Behind a spray gun's burner sits a wire feed housing of phenolic laminate. The burner head, aluminium, 64 mm in diameter and flat at the back, runs at about 100 °C. Design what goes between the two.

From the burner's axis, looking along it, four M6 screws clamp the head to the housing right through your part: at 11 mm left and right, 23 below, and at 18 mm left and right, 13 above. An insulating cover on the same housing begins 36 mm below the axis. The part must keep the hot metal off the laminate, pass on the clamping force without creeping, and stay sound in a wet, dusty booth. Build 1,000 a year.

Between a hot head and a laminate we want a poor conductor that doesn't creep under four M6 screws. Unfilled plastics conduct less but would relax at 100 °C. Stainless 316 conducts less than a tenth as well as the head's aluminium, keeps its thickness, and needs no paint.

It is a flat plate of 5 mm, laser-cut complete: outline, four 6.6 mm screw holes and a 28 mm opening in the middle. The opening takes about a fifth of the contact away and leaves still air behind the head's centre.

At 72 × 66 mm with 8 mm corners the plate covers the whole 64 mm head, so the head's edge touches no laminate. Its lower edge is 33 mm below the axis, 3 mm clear of the cover.

As drawn, the plate misses the first need: it keeps the head off the laminate, but lies there as hot metal itself. Some 2,270 mm² of steel touches the head; at 16 W/m K and 5 mm thick it passes about 7 W for each degree. The housing's 14 mm wall, at about 0.3 W/m K, draws off only some 5 W. So the plate itself takes off less than a degree, its joints perhaps a few more, and in a long run the laminate's face gets nearly as hot as the head, about 100 °C.

So the steel must give way to glass-fibre insulating board, of the kind that carries heated press platens, in a grade that takes up hardly any water. It is cut to the same shape and thickness. At about 0.3 W/m K it passes only 0.14 W for each degree, and takes off some 25 degrees. The screws still carry some heat past it. Phenolic laminates commonly bear about 120 °C; the housing's grade must be one that does, and the laminate's temperature after a long run has to be measured. The screws squeeze the laminate too, which can relax when hot, so their tightness has to be checked after that run.

The model, in CadQuery:

```python
"""Head plate. Z is the burner's axis and Y points up; the plate's back, on the housing, lies at Z = 195."""

import cadquery as cq

CLEAR = {6: 6.6}

FEED_FRONT = 195
HEAD_PLATE_T = 5
BURNER_TAPS = [(-11, -23), (11, -23)]  # housing screws
STAY_TAPS = [(-18, 13), (18, 13)]  # stay screws
HEAD_PLATE = (72, 66, 8)  # a stainless spacer, open behind the head: width, height and corner radius
AIR_GAP = 28

width, height, corner_radius = HEAD_PLATE

plate = (
    cq.Workplane("XY", origin=(0, 0, FEED_FRONT))
    .rect(width, height)
    .extrude(HEAD_PLATE_T)
    .edges("|Z")
    .fillet(corner_radius)
)

# screw holes
plate = plate.faces(">Z").workplane(origin=(0, 0, 0)).pushPoints(BURNER_TAPS + STAY_TAPS).hole(CLEAR[6])

# air gap
plate = plate.faces(">Z").workplane(origin=(0, 0, 0)).hole(AIR_GAP)

result = plate
```
